One piston has to open and close three gripper jaws through this part, which moves 14.3 mm along its axis. Datum: centre of its top face, z up, raised position, mm.
- Jaws at 90, 210 and 330° have T-slots 12.3 wide and 4.56 thick, mouths 4.3 wide and lips 4.5 thick. The slots lean 35° from the axis, outward going down; their outer faces pass radius 20.3 at z 0. Slot roots have 0.6 radii.
- Guide bush: 18.00 bore with an O-ring of 2 mm cord. At the bottom of travel its top and the pocket floor lie 8.9 below the part's top.
- Pocket arms: 17 wide, to radius 33, round a 24 bore on the axis.
- Piston: seats at z −33.5, with a 12.47 nose 1.5 high and a 9 × 1.5 O-ring. An M8 screw enters 14.8 beyond the seat.
- Piston force: 3,054 N down, 3,257 N up.
- Greased; 600 a year.

Pulling as well as pushing calls for a captive hook on each arm. The part is turned from 16MnCr5 bar and milled to a three-armed star, with each hook cut on an angle plate. Head and stem are case-hardened and ground, because both slide under load.

Hooks are 12 mm wide and 4.5 mm thick, on 4 mm webs. The gap behind each is 5 mm, so the 4.5 mm jaw lips pass freely. Roots have 0.6 mm radii, and the 0.45 mm edge chamfers clear the radii in the jaws. The closing pull per hook is 3,054 / 3 / sin 35° = 1,775 N.

The head is 8.5 mm high, which leaves 0.4 mm above the bush at full travel.

The stem is 17.98 mm. A 1 mm radius blends it into the head through a 17.3 mm relief, so the grinding wheel can run out without a sharp corner. A 1.3 mm long cone at the free end opens the O-ring. The end recess takes the piston's nose and the static seal.

The part in build123d (millimetres):

```python
"""Wedge. Three-hook wedge with its stem; its origin is the middle of its top"""

from math import radians, tan
from build123d import *

JAW_ANGLES = (90, 210, 330)
M8 = (8, 1.25, 6.8)
EDGE = 0.3  # broken edges and the mouths of holes
DRILL_POINT = 140
FINE_EDGE = 0.2  # on narrow lands
JOINT_RECESS_D = 12.5
SEAL_RECESS = 1.15
STEM_BORE, STEM_PLAY = 18, 0.02  # with the bush pressed into the body
NOSE_H = 1.5
WEDGE_ANGLE = 35
WEDGE_L, WEDGE_D, HEAD_H, HEAD_FILLET = 33.5, 52, 8.5, 20
STEM_D, RELIEF_D, RELIEF_R = STEM_BORE - STEM_PLAY, 17.3, 1  # the grinding relief is round, and blends the stem into the head
STEM_LEAD, STEM_LEAD_L = 0.45, 1.3  # the cone that opens the stem seal, to ISO 3601-2
STEM_RECESS, STEM_THREAD, STEM_DRILL = NOSE_H + SEAL_RECESS, 18.5, 21.5
HOOK_R = 20.3  # where a hook's outer face meets the wedge's top
HOOK_W, HOOK_T, WEB_W, HOOK_GAP = 12, 4.5, 4, 5
HOOK_ROOT, HOOK_EDGE = 0.6, 0.45  # radius in every root of hook and T-slot, and the chamfer that clears it
GREASE_D, GREASE_DEPTH = 3, 0.4  # a round grease groove in each hook's outer face
HANGING = (Align.CENTER, Align.CENTER, Align.MAX)
OUTWARD = (Align.MIN, Align.CENTER)
INWARD = (Align.MAX, Align.CENTER)


def hook_plane(x, z):
    """The plane square to a hook, with its origin on the hook's outer face and its x pointing out of that face."""
    return Plane((x, 0, z)).rotated((0, -WEDGE_ANGLE, 0))


def hook_section():
    """One arm of the wedge, square to its slope: hook, web and the hub behind them."""
    with BuildSketch(mode=Mode.PRIVATE) as tee:
        Rectangle(HOOK_T, HOOK_W, align=INWARD)
        chamfer(tee.vertices(), HOOK_EDGE)
        Rectangle(HOOK_T + HOOK_GAP, WEB_W, align=INWARD)
        with Locations((-HOOK_T - HOOK_GAP, 0)):
            Rectangle(HOOK_T, 2 * HOOK_W, align=INWARD)
        fillet([v for v in tee.vertices() if abs(abs(v.Y) - WEB_W / 2) < 0.01], HOOK_ROOT)
        with Locations((GREASE_D / 2 - GREASE_DEPTH, 0)):
            Circle(GREASE_D / 2, mode=Mode.SUBTRACT)
    return tee.sketch


def arms(length, width):
    """Three strips from the axis, one along each jaw."""
    with BuildSketch(mode=Mode.PRIVATE) as star:
        with PolarLocations(0, 3, JAW_ANGLES[0]):
            Rectangle(length, width, align=OUTWARD)
    return star.sketch


def stepped_hole(d, depth, core, core_depth, mouth=EDGE):
    """The room of a tapped or reamed hole, down from the origin: chamfered mouth, full size, and the drilled hole below it."""
    with BuildPart(mode=Mode.PRIVATE) as room:
        Cone(d / 2, d / 2 + mouth, mouth, align=HANGING)
        Cylinder(d / 2, depth, align=HANGING)
        Cylinder(core / 2, core_depth, align=HANGING)
        with Locations((0, 0, -core_depth)):
            Cone(0, core / 2, core / 2 / tan(radians(DRILL_POINT / 2)), align=HANGING)
    return room.part


def tapped(thread, depth, drilled, mouth=EDGE):
    return stepped_hole(thread[0], depth, thread[2], drilled, mouth)


stem_thread = tapped(M8, STEM_THREAD - STEM_RECESS, STEM_DRILL - STEM_RECESS, EDGE / 2)
with BuildPart() as wedge:
    # head
    with BuildSketch() as head:
        add(arms(WEDGE_D, HOOK_W))
        fillet([v for v in head.vertices() if Vector(v).length < HOOK_W], HEAD_FILLET)
        Circle(WEDGE_D / 2, mode=Mode.INTERSECT)
    extrude(amount=-HEAD_H)

    # each hook's outer face and the two grooves behind it
    with BuildSketch(*[Plane(Rot(Z=a) * hook_plane(HOOK_R, 0).location) for a in JAW_ANGLES]):
        Rectangle(2 * (HOOK_T + HOOK_GAP), 2 * HOOK_W)
        add(hook_section(), mode=Mode.SUBTRACT)
    extrude(amount=2 * HEAD_H, both=True, mode=Mode.SUBTRACT)

    # stem with grinding relief, seal lead-in and the recess for the piston's nose and the joint seal
    with BuildSketch(Plane.XZ):
        Polygon((0, -HEAD_H), (0, STEM_RECESS - WEDGE_L), (JOINT_RECESS_D / 2, STEM_RECESS - WEDGE_L), (JOINT_RECESS_D / 2, FINE_EDGE - WEDGE_L),
                (JOINT_RECESS_D / 2 + FINE_EDGE, -WEDGE_L), (STEM_D / 2 - STEM_LEAD, -WEDGE_L), (STEM_D / 2, STEM_LEAD_L - WEDGE_L),
                (STEM_D / 2, -HEAD_H - RELIEF_R), (RELIEF_D / 2 + RELIEF_R, -HEAD_H), align=None)
        with Locations((RELIEF_D / 2 + RELIEF_R, -HEAD_H - RELIEF_R)):
            Circle(RELIEF_R, mode=Mode.SUBTRACT)
    revolve(axis=Axis.Z)
    with Locations((0, 0, STEM_RECESS - WEDGE_L)):
        add(stem_thread, rotation=(180, 0, 0), mode=Mode.SUBTRACT)

result = wedge.part
```
